Inside a robot's turning column, five lines leave a standing tube and wind into a loose coil that takes up ±253° of turn, and 16° more each way while the stops' shock absorbers give; this piece holds the coil's standing end and keeps the coil off the axis. From the tube's top, upward: the tube is 17.6 mm outside and 13 mm inside, with a flat 1 mm deep over its last 13 mm; the lines, 2.5 to 4.5 mm thick and stacked 16.5 mm high, start their coil at 11.5 mm, and the thickest may not bend under 13.5 mm radius. The coil lies at 26.5 mm radius, tightens to 21 mm, and climbs by 63 mm; at about 80 mm a turning bracket is steadied by a 4 mm shoulder screw with an M3 thread. A hub turns round the foot, 64 mm inside, up to 9 mm; above it the column is at least 82 mm inside. Make 200 a year, smooth enough not to wear the lines.

The lines must turn from upright to lying flat, then swing outward into the coil, inside a few centimetres. That makes a curved slot in a tube wall, awkward to machine and too few for a mould, so I sinter it from PA12 powder and tumble it smooth.

The slot bends at 13.5 mm, the thickest line's limit, and is 5.2 mm wide for a 4.5 mm line. The lines are potted in it, so the coil can't pull on anything below.

Above, the former is a 35 mm tube with 2 mm walls. At the coil's tightest, the thickest line's inner side runs at 21 − 2.25 = 18.75 mm, which leaves 1.25 mm to the former.

The foot is a 12 mm socket with a flat inside that matches the tube's, so the slot always faces the right way when bonded. Its neck is 24 mm across, well inside the hub. The closed top, 8 mm thick, takes a brass M3 insert for the shoulder screw.

The part in build123d (millimetres):

```python
"""Coil former. Stands on the guide tube. The lines rise through its foot and are potted in the snail, which is the coil's standing end. Heights count from the robot's foot."""

from math import atan2, cos, degrees, radians, sin
from build123d import *

def polar(radius, angle):
    return (radius * cos(radians(angle)), radius * sin(radians(angle)))


LEAD_IN = 0.5
THETA_PLATE_Z = 151
GUIDE_D = 17.6
GUIDE_BORE = 13
GUIDE_L = 112
GUIDE_LAP = 12
GUIDE_FLAT = 1
POWER_D, ENCODER_D, LEAD_D, TUBE_D = 4.5, 4, 2.5, 3
RIBBON = {"R encoder": ENCODER_D, "R motor": POWER_D, "mapper": LEAD_D, "vacuum": TUBE_D, "R home": LEAD_D}  # from below
RIBBON_W = sum(RIBBON.values())
COIL_Z = 274.5
FORMER_D, FORMER_WALL, FORMER_TOP, FORMER_NECK_D, FORMER_WINDOW_Z = 35, 2, 342, 24, 320
SNAIL_X, SNAIL_R, SNAIL_W, SNAIL_WALL = 12.5, 13.5, 5.2, 1.2  # the bend that leads the lines from the axis into the coil
SNAIL_ANGLE = degrees(atan2(SNAIL_R, SNAIL_X))
INSERT_D = 4
INSERT_L = 6


def outline(*corners):
    """A polygon; a third number at a corner is its radius."""
    with BuildSketch() as sketch:
        Polygon(*[c[:2] for c in corners], align=None)
        for x, y, radius in (c for c in corners if len(c) > 2):
            fillet(sketch.vertices().sort_by_distance((x, y, 0))[0], radius)
    return sketch.sketch


def symmetric(*corners):
    """An outline from its half at +y."""
    return outline(*[(c[0], -c[1], *c[2:]) for c in corners], *[c for c in corners[::-1] if c[1]])


def discs(diameter, points=((0, 0),)):
    with BuildSketch() as sketch:
        with Locations(*points):
            Circle(diameter / 2)
    return sketch.sketch


def window(x0, x1, y0, y1, radius=0):
    return outline(*[(*corner, radius) if radius else corner for corner in ((x0, y0), (x1, y0), (x1, y1), (x0, y1))])


def arc_slot(radius, width, first, sweep):
    with BuildSketch() as sketch:
        SlotArc(Edge.make_circle(radius, start_angle=first, end_angle=first + sweep), width)
    return sketch.sketch


def pad(sketch, low, high, plane=Plane.XY, mode=Mode.ADD):
    extrude(plane.offset(low) * sketch, amount=high - low, dir=plane.z_dir, mode=mode)


def pocket(sketch, low, high, plane=Plane.XY):
    pad(sketch, low, high, plane, Mode.SUBTRACT)


def half_section(*corners, base=0):
    """A lathe profile of (diameter, height) corners; a third number is a corner's chamfer. base is the height of the piece's origin."""
    points = [Vector(c[0] / 2, c[1] - base) for c in corners]
    path = []
    for k, (corner, point) in enumerate(zip(corners, points)):
        neighbours = (points[k - 1], points[(k + 1) % len(points)])
        path += [point + (other - point).normalized() * corner[2] for other in neighbours] if len(corner) > 2 else [point]
    return Plane.XZ * outline(*[(p.X, p.Y) for p in path])


def turned(*corners, base=0, mode=Mode.ADD):
    revolve(half_section(*corners, base=base), Axis.Z, mode=mode)


GUIDE_TOP = THETA_PLATE_Z + GUIDE_L

socket, floor, top = GUIDE_TOP - GUIDE_LAP, COIL_Z - SNAIL_WALL, COIL_Z + RIBBON_W
room, roof = FORMER_D - 2 * FORMER_WALL, FORMER_TOP - INSERT_L - 2
snail, sweep, seat = Pos(SNAIL_X, SNAIL_R), 90 + SNAIL_ANGLE, GUIDE_D + 0.2
with BuildPart() as former:
    pad(snail * discs(2 * (SNAIL_R + SNAIL_WALL) + SNAIL_W), floor, top)
    pad(snail * outline((0, 0), *[polar(4 * SNAIL_R, angle) for angle in (-90, 0, SNAIL_ANGLE)]), floor, top, mode=Mode.INTERSECT)
    pad(snail * discs(2 * SNAIL_R - SNAIL_W), floor, top)
    turned((0, socket), (FORMER_NECK_D, socket, 1), (FORMER_NECK_D, socket + 3), (FORMER_D, GUIDE_TOP - 2), (FORMER_D, FORMER_TOP, 1), (0, FORMER_TOP))
    turned((0, socket), (seat + 1, socket), (seat, socket + LEAD_IN), (seat, GUIDE_TOP), (GUIDE_BORE, GUIDE_TOP), (GUIDE_BORE, top + 1), (room, top + 1), (room, roof),
           (INSERT_D, roof), (INSERT_D, FORMER_TOP), (0, FORMER_TOP), mode=Mode.SUBTRACT)
    pad(window(-seat / 2 - 1, GUIDE_FLAT - seat / 2, -5, 5), socket + 1, GUIDE_TOP)
    pocket(symmetric((0, GUIDE_BORE / 2 - 0.5), (SNAIL_X, SNAIL_W / 2 + 0.4)), GUIDE_TOP, top + 1)
    pocket(snail * arc_slot(SNAIL_R, SNAIL_W, -90, sweep), COIL_Z, FORMER_WINDOW_Z)

result = former.part
```
